This is the carrier for an optical encoder's two boards. It must slide 0.35 mm in every direction for trimming, then be locked. Datum: its seat on the motor, z = 0, z rearward, on the shaft's axis.

- Seat: recess 45 across; M2 threads at radius 17.8, at 90° and 270°.
- Shaft neck: 11 across, with a 12 mm shim.
- Glass disc: 30 across, turning at z = 4.7 to 5.7.
- Detector board: 1 thick, underside at z = 2, with 1.5 mm holes at (10.8, ±7.5). Six pin tails, 1.27 apart and centred on (17.2, 5.5), stand 0.8 below it.
- Main board: 1.6 thick, underside at z = 12.5; 2.2 mm tapping screws in 2.5 holes at radius 18.3, at 45° + 90°k; 3.6 holes for a driver over the seat's M2 threads. Its socket meets the pins 3 mm before it seats, so it must be guided by then, and fit one way only.
- Dust screen: inner radius 20.7.

About 105 °C; 50,000 a year.

The optics must keep their place at 105 °C, and one piece has to carry posts, pegs and dowels. I mould it in PPS with 40% glass fibre.

The base is 2 thick and 44.3 across, which gives the 0.35 of travel in the recess. Its screw holes are 2.8, so an M2 screw allows 0.4. The gate lies on a 0.6 flat and takes nothing from that travel.

Four posts, 4.4 across at the top, carry the main board. They clear the disc by about 1 mm, or 0.6 when the housing is slid fully over. Each has a 1.8 pilot 6 deep, and a core from below that keeps the plastic from being thick at its foot.

Two dowels, at 67° and 208°, rise 5 above the posts. Allowing 1 for their points, they guide the board 4 mm before it seats, ahead of the pins. They admit it at one angle only. The board has driver holes and screw holes that lie 135° apart, so with the second dowel at 202° it would also drop over the dowels when turned 23° one way or 157° the other, and miss the pins. At 208° every wrong pair of holes is at least 6°, or 1.9 mm, out, which is more than the 0.55 that a driver hole leaves round a dowel. I ask the board's designer to move its second dowel hole, 2.6 across, from 202° to 208° as well.

Two 1.4 mm pegs place the detector board, and a slot clears the pin tails.

The model, in build123d:

```python
"""Encoder housing."""

from math import cos, radians, sin, tan
from build123d import *

DRAFT = 1
CORE_DRAFT = 3
FINE_DRAFT = 0.6  # on mouldings, where a face guides or fits
GATE_FLAT = 0.6  # a round moulding that sits in a bore is gated on a flat, which keeps a stub of 0.5 inside its outline
BRACKET_AT = 76
BRACKET_T = 4.5
ENCODER_SEAT = 45
COVER_AT = BRACKET_AT + BRACKET_T
PEG_L = 1.5
PEG_PLAY = 0.1
BASE_T, BASE_HOLE, BASE_TRIM = 2, 17, 0.35  # the housing slides BASE_TRIM each way, with mask, LED and boards, to bring them onto the tracks
BASE_SCREW_R = 17.8
BASE_SCREW_ANGLES = (90, 270)
BASE_SCREW_HOLE = 2.8
POST_R, POST_D, POST_PILOT, POST_DEEP, MAIN_BOARD_AT = 18.3, 4.4, 1.8, 6, 93
POST_CORE, POST_CORE_DEEP = 2.2, 5
DOWEL_ANGLES = (67, 208)  # 141 apart, as no other two holes in the main board are, so it goes on one way only
DOWEL_D = 2.5
DOWEL_PROUD = 5
DOWEL_POINT = 1
BASE_R, BASE_TOP = ENCODER_SEAT / 2 - BASE_TRIM, COVER_AT + BASE_T
POST_H = MAIN_BOARD_AT - BASE_TOP
DETECTOR_PEGS = [(10.8, -7.5), (10.8, 7.5)]
DETECTOR_HOLE = 1.5
LINK_X = 17.2
LINK_Y = 5.5
LINK_PINS = 6
LINK_PITCH = 1.27
UP = (Align.CENTER, Align.CENTER, Align.MIN)


def polar(r, angle):
    return r * cos(radians(angle)), r * sin(radians(angle))


def lean(height, angle=DRAFT):
    """How far a drafted wall moves over that height."""
    return height * tan(radians(angle))


def quarters(r, angle):
    return [polar(r, angle + 90 * k) for k in range(4)]


def half_section(points, rounded=(), radius=0.8):
    """A section of (r, z) points to revolve about z; the corners whose numbers are in rounded get the radius."""
    with BuildSketch(Plane.XZ) as section:
        Polygon(*points, align=None)
        if rounded:
            fillet([section.vertices().sort_by_distance((*points[k], 0))[0] for k in rounded], radius)
    return section.sketch


def base_screws():
    return [polar(BASE_SCREW_R, angle) for angle in BASE_SCREW_ANGLES]


def dowels():
    return [polar(POST_R, angle) for angle in DOWEL_ANGLES]


dowel, peg, top = DOWEL_D / 2, (DETECTOR_HOLE - PEG_PLAY) / 2, POST_H + DOWEL_PROUD
with BuildPart() as guide:
    revolve(half_section([(0, 0), (dowel + lean(POST_H, FINE_DRAFT), 0), (dowel - lean(DOWEL_PROUD - DOWEL_POINT, FINE_DRAFT), top - DOWEL_POINT), (dowel / 2, top), (0, top)]))
with BuildPart() as housing:
    with BuildSketch():
        Circle(BASE_R)
        Circle(BASE_HOLE / 2, mode=Mode.SUBTRACT)
        # on its flat, the gate takes nothing from the room for trimming
        with Locations((BASE_R - GATE_FLAT, 0)):
            Rectangle(BASE_R, BASE_R, align=(Align.MIN, Align.CENTER), mode=Mode.SUBTRACT)
        with Locations(*base_screws()):
            Circle(BASE_SCREW_HOLE / 2, mode=Mode.SUBTRACT)
        # the link pins end in this slot
        with Locations((LINK_X, LINK_Y)):
            SlotOverall(LINK_PINS * LINK_PITCH + 1, 2, rotation=90, mode=Mode.SUBTRACT)
    extrude(amount=BASE_T)
    # dowels and posts for the main board, pegs for the detector board
    with Locations(*[(x, y, BASE_T) for x, y in dowels()]):
        add(guide.part)
    with Locations(*[(x, y, BASE_T) for x, y in quarters(POST_R, 45)]):
        Cone(POST_D / 2 + lean(POST_H), POST_D / 2, POST_H, align=UP)
    with Locations(*[(x, y, BASE_T + POST_H - POST_DEEP) for x, y in quarters(POST_R, 45)]):
        Cone(POST_PILOT / 2 - lean(POST_DEEP, FINE_DRAFT), POST_PILOT / 2, POST_DEEP, align=UP, mode=Mode.SUBTRACT)
    with Locations(*quarters(POST_R, 45)):
        Cone(POST_CORE / 2, POST_CORE / 2 - lean(POST_CORE_DEEP, 2), POST_CORE_DEEP, align=UP, mode=Mode.SUBTRACT)
    with Locations(*[(x, y, BASE_T) for x, y in DETECTOR_PEGS]):
        Cone(peg, peg - lean(PEG_L, CORE_DRAFT), PEG_L, align=UP)

result = housing.part
```
